- Joins a snow plough's board to its backing tube at the outer end; one at each end.
- Datum: the tube's axis; x forward, z up.
- Tube: 31.75 mm square, 3 mm corner radius, running right to the plough's end.
- Board: its flat back stands upright at x 33, from z −48 to z 34. Above and below that it slopes forward.
- Both neighbours are mild steel, and everything is welded.
- Load: 1,000 N rearward on the plough's corner, at worst along a line 171 mm below the datum.
- Nothing may stand out past the plough's end.
- Snow, salt and kerbs. 1,000 a year.

Because the tube runs to the very end, the plate goes round it instead of butting against it. A square hole with 0.6 mm of play slides over the tube and places the plate, but in 3.04 mm sheet that play lets it lean by about 7°. A flat stop across the tube's end must therefore hold it square and flush for welding.

It is laser-cut from 3.04 mm S235 and small enough to tumble. The front edge is 82 mm tall and meets the whole flat of the board. From there it tapers to 43 mm behind the tube, where a 6 mm strip closes the hole.

If this plate alone took a blow at the edge, it would bend with 1,000 × 0.171 = 171 N m. Just in front of the tube it is 70 mm high, with a section modulus of 2,480 mm³, so stress is about 69 MPa. The two rear corners have 2 mm radii.

The model, in CadQuery:

```python
"""Plough end. Origin on the plough's pivot, 209 behind the tube's axis and 22 below it; x forward, z up."""

import cadquery as cq

SHEET = 3.04
CUT_PLAY = 0.6  # of a laser-cut hole on the tube or spigot in it; a tube lies on the hole's floor when it is welded
BOARD_X = 245
BOARD_KNEE = -26
BOARD_BROW = 56
BOARD_BACK = BOARD_X - SHEET
TUBE = 31.75
TUBE_X = 209
TUBE_Z = 22
TUBE_REAR, TUBE_UNDER = TUBE_X - TUBE / 2, TUBE_Z - TUBE / 2

hole = (
    cq.Workplane("XZ", origin=(TUBE_X + CUT_PLAY / 2, 0, TUBE_Z + CUT_PLAY / 2))
    .rect(TUBE + CUT_PLAY, TUBE + CUT_PLAY)
    .extrude(SHEET, both=True)
    .edges("|Y")
    .fillet(2)
)

plate = (
    cq.Workplane("XZ")
    .polyline([
        (TUBE_REAR - 6, TUBE_UNDER - 5),
        (BOARD_BACK, BOARD_KNEE),
        (BOARD_BACK, BOARD_BROW),
        (TUBE_REAR - 6, TUBE_UNDER + TUBE + 6),
    ])
    .close()
    .extrude(SHEET / 2, both=True)
    .edges("|Y")
    .edges("<X")
    .fillet(2)
    .cut(hole)
)

result = plate
```
